Twenty thousand times a year, a shut-off valve for water at 16 bar needs the ball that opens and closes its 20 mm way. Two soft seat rings, shaped to a 33 mm sphere, touch it between 10 and 12.2 mm from the pipe's axis, and it sits in a 34.5 mm chamber. From above, a stem turns it with up to 5 N m through a tang 4.9 mm thick and 16 mm long, whose tip stands 13 mm above the ball's centre and can sink 0.3 mm; the tang lies across the pipe when open and along it when shut, when 754 N must be able to push the ball onto either seat, and no water may stay trapped round the open ball.

The ball must be a true, smooth sphere that slides along its drive. I turn it from cast phosphor bronze tube, which already has a hole for the 20 mm port, and polish it.

The ends are cut to 25.4 mm and their edges rounded to 0.8 mm, so that they do not shave the seats.

A slot 5 mm wide gives the tang 0.1 mm of play and lets the shut ball float. Its floor is 12.5 mm above the centre. That clears the sinking tang by 0.2 mm and stays 0.3 mm outside the band where the seats touch; a floor below 12.2 mm would cut into that band. A 3 mm hole through the floor vents the chamber into the open port.

The slot's flanks are the weak place: I estimate about 60 MPa at their ends under 5 N m.

The part in FreeCAD (millimetres):

```python
"""Ball."""

import math

import FreeCAD as App
import Part
from FreeCAD import Vector

BALL_D, BALL_LENGTH, BALL_EDGE_R, PORT_D = 33, 25.4, 0.8, 20
SLOT_W, SLOT_Z = 5, 12.5  # across the port, so that the shut ball floats
VENT_D = 3  # through the slot's floor: joins the chamber to the open port

# centre of the edge rounding, and where it runs into the sphere
edge_x = BALL_LENGTH / 2 - BALL_EDGE_R
edge_y = math.sqrt((BALL_D / 2 - BALL_EDGE_R) ** 2 - edge_x**2)
scale = (BALL_D / 2) / (BALL_D / 2 - BALL_EDGE_R)

# halfway along the edge rounding
mid_angle = math.atan2(edge_y, edge_x) / 2
mid_x = edge_x + BALL_EDGE_R * math.cos(mid_angle)
mid_y = edge_y + BALL_EDGE_R * math.sin(mid_angle)

p1 = Vector(-BALL_LENGTH / 2, PORT_D / 2, 0)
p2 = Vector(BALL_LENGTH / 2, PORT_D / 2, 0)
p3 = Vector(BALL_LENGTH / 2, edge_y, 0)
p4 = Vector(edge_x * scale, edge_y * scale, 0)
p5 = Vector(-edge_x * scale, edge_y * scale, 0)
p6 = Vector(-BALL_LENGTH / 2, edge_y, 0)

profile = Part.Wire([
    Part.LineSegment(p1, p2).toShape(),
    Part.LineSegment(p2, p3).toShape(),
    Part.Arc(p3, Vector(mid_x, mid_y, 0), p4).toShape(),
    Part.Arc(p4, Vector(0, BALL_D / 2, 0), p5).toShape(),
    Part.Arc(p5, Vector(-mid_x, mid_y, 0), p6).toShape(),
    Part.LineSegment(p6, p1).toShape(),
])
ball = Part.Face(profile).revolve(Vector(0, 0, 0), Vector(1, 0, 0), 360)

slot = Part.makeBox(SLOT_W, BALL_D, BALL_D, Vector(-SLOT_W / 2, -BALL_D / 2, SLOT_Z))
vent = Part.makeCylinder(VENT_D / 2, BALL_D / 2)

result = ball.cut(slot).cut(vent)
Part.show(result)
```
